This piece closes a 0.2 kg quadcopter from below. Datum on the centreline: x left, y aft, z up from the ground.

- Hull: seam at z 22.5, x ±22, y -28.5 to 72. Four 1.7 mm screws from below at (±18.4, -17) and (±18.4, 63). A driver must also pass at (±10, 62).
- Rear arms: each has a 5.8 mm sleeve, z 7.3 to 10.3, at (±29.6, 57), swings outward 125° from straight forward and pushes 5 N sideways. Its flanks, folded 7.5 mm outboard and 1.9 mm inboard of the axis, need stops near z 12.
- Battery: 30.8 mm wide, underside z 16.9, slides in from the tail. A key under it, x 6 to 7.2 and 1 mm deep, must pass the tail wall. Its socket has a flange 18.1 x 1.3 mm at y -0.5 and takes about 20 N.
- Drift camera: 7.6 mm square, underside of its body z 7.5, 6.2 mm lens that stands out 2.2 mm, looks down at (0, -6.5).
- Video board: underside z 9.9, screws at (-8.8, 7) and (8.8, 49). It needs air.

200,000 a year; it must take a 1 m fall.

Most of what this piece carries stands on one floor, so a tub with upright features suits it: ABS, injection moulded, with a 1 mm skin and a chamfer along its lower edges. The chamfer is 2.5 mm outside and 1.95 mm inside, which keeps the skin 1 mm thick there too; with 2.95 mm inside it would be 1.7 mm thick and cool unevenly. Growing the outer chamfer to 3.5 mm instead would leave hollow channels where the ears join the tub.

Outside the tub, two ears carry the hinge pins. Each pin is 5.6 mm in the 5.8 mm sleeve and cored from below, which leaves a 1.2 mm wall that will not sink. Blocks beside the pins end the arm's swing. A hollow triangle between side wall and tail fin backs the open stop.

The battery runs on two ribs whose tops are at z 16.8. The push of its plug is the main load inside: a slotted fork holds the socket's flange, and webs and gussets lead the force into the ribs instead of bending the fork alone. Below the flange, each foot of the fork would be a solid block of nearly 4 x 4 mm, which would sink and hold voids. The slot therefore runs on down to z 7.3, 0.9 mm wide at its top: the flange rests on the shoulders that this leaves, and the walls stay under 2 mm.

A low fence places the drift camera over its 6.4 mm hole. In each corner within the fence, a rest 1.2 mm square and 1.2 mm high sets the camera's height: on the bare floor the lens would stick out 1.2 mm below the belly, open to knocks, and on the rests it ends flush with it. Four posts carry the video board, two of them with screws, and six 11 x 1.4 mm slots beneath it admit air.

The part in FreeCAD (millimetres):

```python
"""Belly cover."""

import math
import FreeCAD as App
import Part
from FreeCAD import Vector

WALL, SKIN, DRAFT, RIB_DRAFT = 1.2, 1.0, 1.0, 0.6  # walls that carry screws and drives, and those that only cover
PLAY = 0.1


class SMALL:  # thread-forming screws
    pilot, boss = 1.1, 3.2


class LARGE:
    clear, well = 1.9, 3.5


BELLY_Z = 5.3
BELLY_SEAM = 22.5
NOSE_SEAM = 38.0
WAIST = 22.0
TAIL_Y = 72.0
BULKHEAD_Y = -28.5
BELLY_PLAN, BELLY_CHAMFER, BELLY_RAMP = [(WAIST - 0.05, BULKHEAD_Y, 3), (WAIST - 0.05, TAIL_Y - 0.05, 4)], 2.5, (-12, 11.8)
TAIL_FIN = (32.8, 70.7, 71.9)  # behind each rear hinge: tip x, front and back y at its foot
SHELL_SCREWS = [(25, -42.3, NOSE_SEAM), (10, 62, 44.0)]  # x, y, z of the boss's face
BELLY_SCREWS = [(18.4, -17), (18.4, 63.0)]
SEAM_TABS = (12, 32)  # y of the ribs that locate the shells on each other


class HINGE:
    pin, pin_high, bias = 5.6, 3.0, 0.07


class REAR:
    pivot, way, opens, motor = (29.6, 57.0), -1, 125, (5.4, 89.4)
    inner, outer, tip, mid, sole = -1.9, 8.7, 45.5, 12.0, 7.3
    heel = [(-1.9, 9.5, 5), (-6.8, 3.2, 6.5), (-6.8, -6.8, 6.7), (6.7, -6.8, 6.8), (8.7, 28, 200)]
    open_stop, folded_stop, stop_z = (6.5, 9.3), (12.4, 13.8), 12.0


ARM_DRAFT = 1.5
LENS = (-5.9, -1.8, 6.2)


class MODULE:
    side = 7.6


class BATTERY:
    x, y, z = 15.4, (3.5, 78.5), (16.9, 32.4)
    key, plug = (6.0, 7.2, 1.0), (11.0, 4.6)


BATTERY_MID, SOCKET_Y = sum(BATTERY.z) / 2, BATTERY.y[0] - 4


class GUIDE:  # the pack slides between two guides under the deck, on two rails in the belly
    rail, ribs, gusset = BATTERY.x - 2.4, BATTERY.x + 0.7, -12.0


class VIDEO:
    z, y, screws = 9.9, (4.0, 52.0), [(-8.8, 7.0), (8.8, 49.0)]


FLOW_Y = -6.5  # downward camera


def outline(points, inset=0.0, level=0.0):
    """The wire through anticlockwise points (x, y, corner radius), moved in by inset."""
    corners, ends = [Vector(p[0], p[1], level) for p in points], []
    for k, here in enumerate(corners):
        a = (here - corners[k - 1]).normalize()
        b = (corners[(k + 1) % len(corners)] - here).normalize()
        turn = math.atan2(a.cross(b).z, a.dot(b))
        inward = (Vector(-a.y, a.x, 0) + Vector(-b.y, b.x, 0)).normalize()
        corner = here + inward * (inset / math.cos(turn / 2))
        r = points[k][2] if len(points[k]) > 2 else 0
        r = r and max(r - math.copysign(1, turn) * inset, 0.15)
        run = r * abs(math.tan(turn / 2))
        middle = corner + inward * math.copysign(r / math.cos(turn / 2) - r, turn)
        ends.append((corner - a * run, middle, corner + b * run, r))
    edges = []
    for (start, middle, end, r), following in zip(ends, ends[1:] + ends[:1]):
        if r:
            edges.append(Part.Arc(start, middle, end).toShape())
        if (following[0] - end).Length > 1e-4:
            edges.append(Part.LineSegment(end, following[0]).toShape())
    return Part.Wire(edges)


def whole(half):
    """A left half outline and its mirror image."""
    return [*half, *((-p[0], *p[1:]) for p in reversed(half) if p[0])]


def oblong(x0, x1, y0, y1):
    (x0, x1), (y0, y1) = sorted((x0, x1)), sorted((y0, y1))
    return [(x0, y0), (x1, y0), (x1, y1), (x0, y1)]


def lean(height, draft=DRAFT):
    return abs(height) * math.tan(math.radians(draft))


def blend(levels):
    """A ruled solid through levels (height, points, inset)."""
    return Part.makeLoft([outline(points, inset, level) for level, points, inset in levels], True, True)


def pad(points, root, tip, inset=0.0, draft=DRAFT, edge=0.0):
    """An extrusion that narrows by its draft from root to tip, with a chamfer round the tip."""
    knee, less = tip - math.copysign(edge, tip - root), inset + lean(tip - root, draft)
    return blend([(root, points, inset), (knee, points, less)] + [(tip, points, less + edge)] * bool(edge))


def post(at, d, root, tip, draft=RIB_DRAFT):
    """A round boss, or the core pin of a hole: d at its tip, wider toward its root."""
    return Part.makeCone(d / 2 + lean(tip - root, draft), d / 2, tip - root, Vector(at[0], at[1], root))


def rod(at, d, root, tip):
    return Part.makeCylinder(d / 2, tip - root, Vector(at[0], at[1], root))


def pilot(at, screw, mouth, floor):
    """The cored hole for a thread-forming screw, with its lead-in."""
    r = screw.pilot / 2
    lead_in = Part.makeCone(r, r + 0.35, 0.35, Vector(at[0], at[1], mouth - 0.25))
    return rod(at, screw.pilot, floor, mouth - 0.25).fuse(lead_in)


def rib(a, b, root, tip, thick=1.0):
    """A straight rib from a to b, of that thickness at its tip."""
    a, b = Vector(a[0], a[1], 0), Vector(b[0], b[1], 0)
    side = (b - a).normalize().cross(Vector(0, 0, 1)) * (thick / 2)
    return pad([(p.x, p.y) for p in (a + side, b + side, b - side, a - side)], root, tip, -lean(tip - root, RIB_DRAFT), RIB_DRAFT)


def polar(r, angle, at=(0, 0)):
    return at[0] + r * math.cos(math.radians(angle)), at[1] + r * math.sin(math.radians(angle))


def swung(points, angle):
    """Points (x, y, corner radius), turned anticlockwise about the origin."""
    return [(*polar(x, angle, polar(y, angle + 90)), *r) for x, y, *r in points]


def both(*shapes):
    """Features of the left side and their mirror images."""
    return [*shapes, *(s.mirror(Vector(0, 0, 0), Vector(1, 0, 0)) for s in shapes)]


def about_hinge(arm, points):
    """An outline in the left arm's own frame, as it lies in the product."""
    return [(arm.pivot[0] + v, arm.pivot[1] + arm.way * u, *r) for v, u, *r in points][::arm.way]


def along_open(arm, r):
    """The point so far from the left hinge toward the open arm's motor."""
    return about_hinge(arm, [polar(r, math.degrees(math.atan2(*arm.motor[::-1])) - arm.opens)])[0]


def hinge_pin(arm):
    r, floor, top = HINGE.pin / 2, arm.sole - 0.6, arm.sole - PLAY + HINGE.pin_high
    at = along_open(arm, -HINGE.bias)
    return rod(at, HINGE.pin, floor, top - 0.3).fuse(Part.makeCone(r, r - 0.3, 0.3, Vector(at[0], at[1], top - 0.3)))


def pin_core(arm, root):
    return post(arm.pivot, HINGE.pin - 2.4, root, arm.sole + HINGE.pin_high - WALL)


def flank(arm, u, side, away=0.0):
    """A point beside the outer (side 1) or inner (side -1) flank of an arm's root, at the height of its stops."""
    plan = arm_plan(arm)
    crossings = [a[0] + (b[0] - a[0]) * (u - a[1]) / (b[1] - a[1]) for a, b in zip(plan, plan[1:] + plan[:1]) if (a[1] - u) * (b[1] - u) < 0]
    return max(crossings, key=lambda v: side * v) + side * (away - lean(arm.mid - arm.stop_z, ARM_DRAFT)), u


def arm_stop(arm, opened, deep, root, tip):
    """The block that the flank of the open or the folded arm meets."""
    side, span = (1, arm.open_stop) if opened else (-1, arm.folded_stop)
    a, b = (Vector(*flank(arm, u, side), 0) for u in span[::side])
    back = (b - a).normalize().cross(Vector(0, 0, 1)) * deep
    plan = swung([(p.x, p.y) for p in (a, a + back, b + back, b)], -arm.opens * opened)
    return pad(about_hinge(arm, plan), root, tip, 0.02 - lean(arm.stop_z - root, RIB_DRAFT), RIB_DRAFT)


def battery_mouth(root, tip):
    return pad(oblong(-BATTERY.x - 0.25, BATTERY.x + 0.25, TAIL_Y - 3, TAIL_Y + 3), root, tip, -lean(tip - root))


def belly_form(inset=0.0):
    """The belly's outer form, or the room within it: chamfered below, and rising toward the nose."""
    top, knee, plan = BELLY_SEAM + bool(inset), BELLY_Z + BELLY_CHAMFER + inset * 0.45, whole(BELLY_PLAN)
    if inset:
        tub = pad(plan, top, BELLY_Z + inset, inset - lean(top - BELLY_SEAM), edge=knee - BELLY_Z - inset)
    else:
        tub = pad(plan, top, BELLY_Z, edge=BELLY_CHAMFER)
    ramp = [(BELLY_RAMP[0], BELLY_Z + inset * 1.1), (BULKHEAD_Y - 1, BELLY_RAMP[1] + inset * 1.1), (BULKHEAD_Y - 1, 0), (BELLY_RAMP[0] + 5, 0), (BELLY_RAMP[0] + 5, BELLY_Z + inset * 1.1 - 1.9)]
    profile = Part.makePolygon([Vector(-30, y, z) for y, z in ramp + ramp[:1]])
    return tub.cut(Part.Face(profile).extrude(Vector(60, 0, 0)))


def stop_brace(root):
    """The hollow triangle between wall and fin that backs the open rear arm's stop."""
    a, b = swung([flank(REAR, u, 1, 0.4) for u in (-4.4, REAR.open_stop[1] - 0.2)], -REAR.opens)
    near, far = about_hinge(REAR, [b, a])
    plan = [near, far, (far[0], TAIL_FIN[1] + 0.5), (near[0], TAIL_FIN[1] + 0.5)]
    pocket = [(WAIST + 0.5, near[1] + 2.5), (far[0] - 2.2, far[1]), (far[0] - 2.2, TAIL_FIN[1] - 0.1), (WAIST + 0.5, TAIL_FIN[1] - 0.1)]
    return pad(plan, root, REAR.stop_z + 0.8, draft=RIB_DRAFT).cut(pad(pocket, REAR.stop_z + 1, root + 0.6, draft=RIB_DRAFT))


def battery_keyway():
    x0, x1, high = BATTERY.key
    return pad(oblong(x0 - 0.4, x1 + 0.4, TAIL_Y - 3, TAIL_Y + 3), BATTERY.z[0], BATTERY.z[0] - high - 0.3)


def arm_plan(arm):
    r = (arm.outer - arm.inner) / 2 - 0.02
    return [(arm.outer, arm.tip, r), (arm.inner, arm.tip, r), *arm.heel]


floor, inside, (x, y) = BELLY_Z + SKIN, belly_form(SKIN / 2), REAR.pivot
seat, socket_y, (wide, high), (tip, front, back) = REAR.sole - PLAY, SOCKET_Y, BATTERY.plug, TAIL_FIN

belly = belly_form()
ear = pad([(16.2, y - 7.2), (x + 7.2, y - 7.2, 7), (x + 7.2, y + 7.2, 7), (x - 2.4, y + 8, 0.5), (tip - 0.1, front + 0.1), (tip - 0.1, back - 0.3), (16.2, back - 0.3)], seat, BELLY_Z)
fin = blend([(z, oblong(16.2, tip + lean(z - BELLY_Z), front + lean(z - BELLY_Z), back + lean(z - BELLY_Z)), 0) for z in (BELLY_Z, BELLY_SEAM)])
wall = blend([(z, oblong(WAIST - 1.5, WAIST + 0.35 - lean(z - seat), y - 7.2 - lean(z - seat), front + 0.8), 0) for z in (seat - 0.01, BELLY_SEAM)])
stops = [arm_stop(REAR, True, 1.6, seat - 0.5, REAR.stop_z + 1), arm_stop(REAR, False, 6.6, BELLY_SEAM, REAR.stop_z - 2)]
belly = belly.fuse(both(ear, fin, wall, hinge_pin(REAR), stop_brace(seat - 0.5), *stops)).removeSplitter()
belly = belly.cut([belly_form(SKIN), battery_mouth(BELLY_SEAM + 1, BATTERY.z[0] - 0.25), battery_keyway()])
belly = belly.cut(both(pin_core(REAR, BELLY_Z - 1)))

fittings = [post(at, LARGE.well + 2.0, BELLY_Z, BELLY_SEAM, 0.5) for at in BELLY_SCREWS]
fittings += [rib((GUIDE.rail, BATTERY.y[0] - 1), (GUIDE.rail, TAIL_Y), BELLY_Z, BATTERY.z[0] - PLAY)]
fittings += [rib((GUIDE.ribs, tab), (WAIST, tab), BELLY_Z, BELLY_SEAM - 0.2) for tab in SEAM_TABS]
belly = belly.fuse([f.common(inside) for f in both(*fittings)]).removeSplitter()
belly = belly.fuse(both(*(rib((WAIST - 3.0, tab), (WAIST - 1.5, tab), BELLY_SEAM - 0.5, BELLY_SEAM + 1.2, 1.05) for tab in SEAM_TABS))).removeSplitter()
posts = [post(at, SMALL.boss + 0.4, floor - 0.5, VIDEO.z) for at in VIDEO.screws]
posts += [post((-at[0], at[1]), 2.4, floor - 0.5, VIDEO.z) for at in VIDEO.screws]
belly = belly.fuse(posts).removeSplitter()

# fence for the downward camera, and the fork that holds the battery socket by its flange; webs and gussets lead the plug's force into the rails
half = MODULE.side / 2 + PLAY
fence = pad(oblong(-half - 1, half + 1, FLOW_Y - half - 1, FLOW_Y + half + 1), floor - 0.5, floor + 2.6)
fence = fence.cut(Part.makeBox(2 * half, 2 * half, 3, Vector(-half, FLOW_Y - half, floor)))
belly = belly.fuse(fence).removeSplitter()
# rests under the camera's corners, which bring its lens flush with the belly
rests = [pad(oblong(half - 1.2, half + 0.5, FLOW_Y + s * (half - 1.2), FLOW_Y + s * (half + 0.5)), floor - 0.5, floor + 1.2, draft=RIB_DRAFT) for s in (1, -1)]
belly = belly.fuse(both(*rests)).removeSplitter()
ledge = BATTERY_MID - high / 2 - 1.2
fork = pad(oblong(wide / 2 + 1.3, wide / 2 + 5.2, socket_y - 2.1, socket_y + 2.1), floor - 0.5, BATTERY_MID + high / 2, draft=RIB_DRAFT)
belly = belly.fuse(both(fork)).removeSplitter()
top, foot = BATTERY_MID + high / 2 - 0.3, BATTERY.z[0] - PLAY - 0.2
levels = [(floor - 0.3, GUIDE.gusset, BATTERY.y[0] - 0.3), (foot, GUIDE.gusset, BATTERY.y[0] - 0.3), (top, socket_y - 1.6, socket_y + 1.6)]
gusset = blend([(z, oblong(GUIDE.rail - 0.53, GUIDE.rail + 0.53, start, end), -lean(top - z, RIB_DRAFT)) for z, start, end in levels])
web = rib((wide / 2 + 4.5, socket_y), (GUIDE.rail, socket_y), floor - 0.5, top - 0.2, 1.6)
belly = belly.fuse(both(gusset, web)).removeSplitter()
belly = belly.cut(pad(oblong(-wide / 2 - 3.7, wide / 2 + 3.7, socket_y - 0.75, socket_y + 0.75), BATTERY_MID + high, ledge, draft=RIB_DRAFT))
# narrower below the flange, which rests on the shoulders; it keeps the fork's feet from being solid
belly = belly.cut(pad(oblong(-wide / 2 - 3.5, wide / 2 + 3.5, socket_y - 0.45, socket_y + 0.45), ledge + 0.1, floor + 1, draft=RIB_DRAFT))

wells = [post(at, LARGE.well, BELLY_Z - 1, BELLY_SEAM - WALL, 0.5) for at in BELLY_SCREWS]
wells += [rod(at, LARGE.clear, BELLY_SEAM - 2, BELLY_SEAM + 1) for at in BELLY_SCREWS]
belly = belly.cut(both(*wells))
belly = belly.cut([rod((0, FLOW_Y), LENS[2] + 2 * PLAY, BELLY_Z - 1, floor + 0.1), *(pilot(at, SMALL, VIDEO.z, floor - 0.1) for at in VIDEO.screws)])
belly = belly.cut(both(rod(SHELL_SCREWS[1], LARGE.well, BELLY_Z - 1, floor + 0.1)))  # the driver's way to the top shell's rear screws, once the battery is out

a, b, c, d = (Vector(*p, BELLY_Z - 1) for p in ((-4.8, -0.7), (4.8, -0.7), (4.8, 0.7), (-4.8, 0.7)))
slot = Part.Face(Part.Wire([
    Part.LineSegment(a, b).toShape(),
    Part.Arc(b, Vector(5.5, 0, BELLY_Z - 1), c).toShape(),
    Part.LineSegment(c, d).toShape(),
    Part.Arc(d, Vector(-5.5, 0, BELLY_Z - 1), a).toShape(),
])).extrude(Vector(0, 0, SKIN + 2))
belly = belly.cut([slot.translated(Vector(0, sum(VIDEO.y) / 2 + 4 * (k - 2.5), 0)) for k in range(6)])

result = belly
Part.show(result)
```
